- The fixed half of a door hinge, on an outdoor steel cubicle. Three hinges carry the door; the outer two are 1640 mm apart.
- Datum: the pin's axis, at the level on which the door's half rests.
- Pin: 8 mm diameter. Its grooved lower half must be gripped here without turning; the door's half turns on the upper part, which ends 49 mm above the datum.
- A nylon washer, 1.6 mm thick, lies between the two halves.
- Seat: a flat face parallel to the axis and 7 mm from it, with two M6 studs 18 mm to the side of the axis, 13 and 39 mm below the datum.
- The cubicle's wall stands 34 mm to that side.
- Load: a door of about 50 kg, with its centre 636 mm from the axis. 490 × 636/1640 = 190 N acts sideways on each outer hinge, from any side as the door swings 267°, and one hinge may have to carry all 490 N of weight.
- Rain, -25 to 40 C. Needed: 120 a year.

One strip of 3 mm stainless 304 makes both plate and knuckle: laser cut, then rolled round an 8 mm bore. Stainless needs no coating, which would alter the bore's grip on the pin. Tumbling takes off the burrs.

The knuckle wraps 285° and is rolled tight, with no running clearance, so that the pin's grooves bite and only the door's half turns.

The studs lie 18 mm to the side of the pin's axis. With the door square to the plate, 190 N therefore bends it by 3420 N mm; through the stud holes the section modulus is (49.4 - 2 × 6.6) × 3²/6 = 54 mm³, so that is 63 MPa.

The door's half bears on the pin above the plate, so the plate is twisted too. Taken halfway up the pin's free part, the 190 N acts 51 mm above the plate's middle: 190 × 51 = 9690 N mm. The weight, 5.5 mm from the middle of the plate's thickness, can add 490 × 5.5 = 2695 N mm. Beside the nuts, where the plate is whole, that makes 12385/(49.4 × 3²/3) = 84 MPa of shear. With the bending it comes to √(63² + 3 × 84²), about 160 MPa, against a yield of 210 MPa for 304. The plate holds, with a factor of 1.3.

It starts 1.6 mm below the datum, which leaves room for the nylon washer, and ends at 51 mm. Both studs then have at least 11 mm of metal beyond their centres. Sideways it reaches 29 mm from the axis, 5 mm short of the wall. The stud holes are 6.6 mm.

The model, in CadQuery:

```python
"""Hinge leaf. Behind the wall's flange, rolled tight round its pin on z; the door rests on z = 0."""

import math

import cadquery as cq

CLEAR = {6: 6.6, 8: 9, 10: 11, 12: 13.5, 16: 17.5}
WASHER = {6: (6.4, 12, 1.6), 8: (8.4, 16, 1.6), 10: (10.5, 20, 2), 12: (13, 24, 2.5), 16: (17, 50, 3)}
CASE_W = 1200
FLANGE_GAUGE = 18
HINGE_X = -636
HINGE_PIN_D = 8
KNUCKLE_H = 51
KNUCKLE_WRAP = 285
LEAF_T = 3
LEAF_L = 29
LEAF_STUDS = (13, 39)
LEAF_STUD_X = -CASE_W / 2 - FLANGE_GAUGE - HINGE_X
THRUST_T = WASHER[HINGE_PIN_D][2]


def rolled(r, turn):
    """The point at radius r, rolled clockwise by turn from the leaf."""
    angle = math.radians(-90 - turn)
    return (r * math.cos(angle), r * math.sin(angle))


face = -HINGE_PIN_D / 2
inner = HINGE_PIN_D / 2
outer = inner + LEAF_T

result = (
    cq.Workplane("XY", origin=(0, 0, -THRUST_T))
    .moveTo(0, face)
    .threePointArc(rolled(inner, KNUCKLE_WRAP / 2), rolled(inner, KNUCKLE_WRAP))
    .lineTo(*rolled(outer, KNUCKLE_WRAP))
    .threePointArc(rolled(outer, KNUCKLE_WRAP / 2), (0, face - LEAF_T))
    .lineTo(LEAF_L, face - LEAF_T)
    .lineTo(LEAF_L, face)
    .close()
    .extrude(THRUST_T - KNUCKLE_H)
    .copyWorkplane(cq.Workplane("XZ", origin=(0, face, 0)))
    .pushPoints([(LEAF_STUD_X, -z) for z in LEAF_STUDS])
    .circle(CLEAR[6] / 2)
    .cutBlind(LEAF_T)
)
```
